The neck of a robot's welding torch joins the torch's mounting to the end that holds its tip. It carries current, shielding gas and the wire's guide.

- It ends in two brass sockets, each 14.1 mm in bore and 8 mm deep. Both joints must be gas-tight and carry the current.
- First socket: floor at the origin, axis along z.
- Second socket: floor at x = 37.2, z = 93.4 mm, axis turned 36° from z toward x.
- Current: 350 A.
- Inside runs a wire guide 4 mm across, with gas flowing round it at 20 L/min and no faster than 20 m/s.
- If the torch hits something, a safety joint gives way at about 30 N on the tip, 185 mm from the first socket's mouth. The neck must not bend.
- Hot, with spatter; an insulating sleeve is added later.
- Yearly need: 500.

Current, gas and wire can share one thick copper tube. Copper carries the current with little heat, brazes well to brass, and bends cold.

The sockets set the outside at 14 mm. A 7 mm bore leaves π/4 × (7² - 4²) = 26 mm² round the wire guide, so the gas flows at about 13 m/s. The remaining 3.5 mm wall has 115 mm² of copper, or 3 A/mm² at 350 A.

Brazing softens the tube's ends, so the thick wall is needed for strength too. In a collision, 30 N at 185 mm gives 5,550 N mm. The section modulus is 253 mm³, so the stress is 22 MPa, which even soft copper should stand; a crash test must confirm it.

The tube has a single bend of 36° at a 50 mm centreline radius. It leaves 26 mm of straight tube at one end and 47 mm at the other, so both sockets sit on round, unbent tube and the wire guide meets no sharp turn.

CAD program (OpenSCAD, mm):

```openscad
// Torch neck.

$fn = 96;

NECK_D = 14;
NECK_WALL = 3.5;
NECK_R = 50;
NECK_ANGLE = 36;
NECK_STRAIGHTS = [26, 47];
outside = NECK_D;
wall = NECK_WALL;
short = 0;
eps = 0.01;

// Round bar along the neck's centre line, longer by extra at both ends
module bar(r, extra = 0) {
    translate([0, 0, short - extra])
        cylinder(r = r, h = NECK_STRAIGHTS[0] - short + extra + eps);

    translate([NECK_R, 0, NECK_STRAIGHTS[0]]) {
        rotate([90, 0, 0])
            rotate([0, 0, 180 - NECK_ANGLE])
                rotate_extrude(angle = NECK_ANGLE, $fn = 360)
                    translate([NECK_R, 0])
                        circle(r = r, $fn = 96);

        rotate([0, NECK_ANGLE, 0])
            translate([-NECK_R, 0, -eps])
                cylinder(r = r, h = NECK_STRAIGHTS[1] - short + extra + eps);
    }
}

difference() {
    bar(outside / 2);
    bar(outside / 2 - wall, extra = 1);
}
```
